Near the end of a dust bin's slide, a fixed peg must turn this part so that it lifts a rod by 7.8 mm against up to 40 N; when the bin returns, the peg must get past without moving the rod. Taking the pivot as datum, seen from the front: the bearing is a 5 mm boss ending 64.5 mm from the bin's axis, under a screw with a 7 mm flange; the rod's foot, 57.2 to 59.2 mm from the axis, rests 6.2 mm above and spans 13 mm left to 4.2 mm right; the peg comes down from 11 mm right outward, and may reach in to 61.7 mm from the axis. A 3 mm post 11.3 mm away is the stop, at 75 degrees of turn, and a 7.3 mm torsion spring round the boss has an upright 0.7 mm end 5.7 mm out. The rod is acetal; 100,000 a year.

Acetal on acetal wears, so this is nylon, moulded in two plates. The trick is to work in two layers. The lobe, 4.3 mm thick, lies level with the rod. The nose lies further out, so on the return stroke it swings up over the rod and lifts nothing.

The lobe's corner has a 5.5 mm radius, centred 8.8 mm left of the pivot and 0.7 mm above it. At 71 degrees it has lifted the rod by 8.8·sin 71° + 0.7·cos 71° + 5.5 − 6.2 = 7.8 mm. The round corner slides along the foot as it turns. At rest the flat back lies against the foot.

A finger 13.5 mm long meets the stop post if a hard push flings the part on past 71 degrees. The peg itself can't press it there: by then the nose's tip has drawn in to 15.5·cos 71° + 6.2·sin 71° = 10.9 mm right of the pivot, and the peg, which starts at 11 mm, slips past. The hub is 11 mm across with a 5.35 mm bearing hole. A recess takes the screw's flange. Below, a chamber houses the spring and cores out the lobe, and an open eyelet slips over the spring's end.

CAD program (OpenSCAD, mm):

```openscad
// Pawl, seen from the front: x right and y up from the pivot, z outward from its inner face, 57.4 mm from the bin's axis.

$fn = 96;

DRAFT = 0.5;
PLAY = 0.25;
WALL = 2;
RIB = 1.5;
ROD_Z = [30.5, 178.5];
PIVOT_Z = 24.3;
PIVOT_D = 5;
PIVOT_Y = 64.5;
PAWL_Y = 57.4;
HUB_D = 11;
HUB_H = 9.5;
LOBE_X = -14.3;
LOBE_R = 5.5;
LOBE_H = 4.3;
LOBE_STEP = [-8, -3.5];
NOSE_X = [10, 15.5];
NOSE_T = 2.5;
FINGER_W = 2.5;
FINGER_L = 13.5;
EYELET_D = 1.3;
CHAMBER_D = 8;
LEG_ANGLE = 37;
PAWL_SPRING_RADIUS = 3.3;
PAWL_SPRING_WOUND = 3 * 360 + 142;
PAWL_SPRING_LEGS = [12, 3.7];
TANG_R = 1;  // bend of the pawl spring's tang
PIVOT_HEAD_D = 7;
PAWL_BACK = ROD_Z[0] - PIVOT_Z;

EPS = 0.01;    // overlap of the cutters
SKIN = 0.001;  // thickness of the end slices of a tapered hull

function unit(v) = v / norm(v);

// Points of the arc that rounds corner p between its neighbours a and b
function rounded(p, a, b, r) =
    let (
        u = unit(a - p),
        w = unit(b - p),
        half = acos(u * w) / 2,
        centre = p + unit(u + w) * r / sin(half),
        from = p + u * r / tan(half) - centre,
        start = atan2(from[1], from[0]),
        sweep = -sign(cross(u, w)) * (180 - 2 * half),
        steps = ceil($fn * abs(sweep) / 360)
    )
    [for (i = [0 : steps])
        centre + r * [cos(start + sweep * i / steps), sin(start + sweep * i / steps)]];

// A polygon; a corner with a third number is rounded to that radius.
module outline(corners) {
    n = len(corners);
    points = [for (c = corners) [c[0], c[1]]];
    polygon([for (i = [0 : n - 1])
        each len(corners[i]) == 3
            ? rounded(points[i], points[(i + n - 1) % n], points[(i + 1) % n], corners[i][2])
            : [points[i]]]);
}

// An extrusion of a convex outline that narrows by the draft.
module tapered(z, depth) {
    h = abs(depth);
    translate([0, 0, z])
        mirror([0, 0, depth < 0 ? 1 : 0])
            hull() {
                linear_extrude(SKIN) children();
                translate([0, 0, h])
                    mirror([0, 0, 1])
                        linear_extrude(SKIN) offset(delta = -h * tan(DRAFT)) children();
            }
}

// A round pocket drawn from its floor: it widens by the draft.
module flared(z, d, depth, u = 0, v = 0) {
    h = abs(depth);
    translate([u, v, z])
        mirror([0, 0, depth < 0 ? 1 : 0])
            cylinder(h = h, r1 = d / 2, r2 = d / 2 + h * tan(DRAFT));
}

step_x = LOBE_STEP[0];
step_y = LOBE_STEP[1];
sole = 0.2 - HUB_D / 2;

// Lobe that lifts the rod's foot, nose that the peg trips, hub, and finger that meets the stop post
module lobe() {
    outline([[-WALL, step_y], [-WALL, PAWL_BACK], [LOBE_X, PAWL_BACK, LOBE_R], [LOBE_X, step_y, 0.8]]);
}

module heel() {
    outline([[step_x - 1.5, step_y + 1.5], [step_x + step_y - sole, sole, 1], [0, sole], [0, step_y + 1.5]]);
}

module nose() {
    outline([[-1, 0], [NOSE_X[0], 0, 1], [NOSE_X[1], PAWL_BACK - 0.6], [NOSE_X[1], PAWL_BACK], [-1, PAWL_BACK]]);
}

module finger() {
    outline([[0, 0], [0, FINGER_L, 0.8], [-FINGER_W, FINGER_L, 0.8],
             [-FINGER_W - 0.7 * FINGER_L / (FINGER_L - 8), 0]]);
}

module finger_root() {
    outline([[-1, 0], [-1, 10], [-FINGER_W - 0.7 + 1.3 * 2 / 8, 10], [-FINGER_W - 2, 0]]);
}

module body() {
    tapered(LOBE_H, -LOBE_H) circle(d = HUB_D);
    tapered(LOBE_H, -LOBE_H) lobe();
    tapered(LOBE_H, -LOBE_H) heel();
    tapered(LOBE_H, NOSE_T) nose();
    tapered(LOBE_H, HUB_H - LOBE_H) circle(d = HUB_D);
    for (depth = [HUB_H - LOBE_H, -RIB]) {
        tapered(LOBE_H, depth) finger();
        tapered(LOBE_H, depth) finger_root();
    }
}

module slope() {
    rotate([90, 0, 90])
        linear_extrude(2 * HUB_D, center = true)
            polygon([[HUB_D / 2 + WALL, HUB_H], [FINGER_L + 1, LOBE_H + 0.5],
                     [FINGER_L + 1, HUB_H + EPS], [HUB_D / 2 + WALL, HUB_H + EPS]]);
}

// Bearing, room for the screw's head, and the eyelet for the spring's tang
turn = LEG_ANGLE - 90 - PAWL_SPRING_WOUND;
coil_r = PAWL_SPRING_RADIUS;
leg = PAWL_SPRING_LEGS[1] + TANG_R;
tang_x = coil_r * cos(turn) + leg * sin(turn);
tang_y = coil_r * sin(turn) - leg * cos(turn);

module bores() {
    translate([0, 0, -EPS]) cylinder(h = HUB_H + 2 * EPS, d = PIVOT_D + 0.35);
    flared(PIVOT_Y - PAWL_Y - PLAY, PIVOT_HEAD_D + 0.6, 3);
    flared(0, EYELET_D, HUB_H + EPS, tang_x - 0.3, tang_y - 0.1);
}

// The spring's chamber, which also cores out the lobe; the leg's room is drawn at its wide lower end
flare = LOBE_H * tan(DRAFT);
right = -0.9 + flare;
low = step_y + RIB - flare;
left = LOBE_X + WALL - flare;
back = PAWL_BACK - WALL + flare;

module core() {
    outline([[right, low], [right, back], [left, back, LOBE_R - WALL + flare], [left, low]]);
}

module leg_room() {
    outline([[right, low], [right, PAWL_BACK + 0.3 + flare], [-3.8 - flare, PAWL_BACK + 0.3 + flare],
             [-3.8 - flare, low]]);
}

module chamber() {
    flared(LOBE_H - RIB, CHAMBER_D, -LOBE_H);
    tapered(-RIB, LOBE_H) core();
    tapered(-RIB, LOBE_H) leg_room();
}

module pawl() {
    difference() {
        body();
        slope();
        bores();
        chamber();
    }
}

pawl();
```
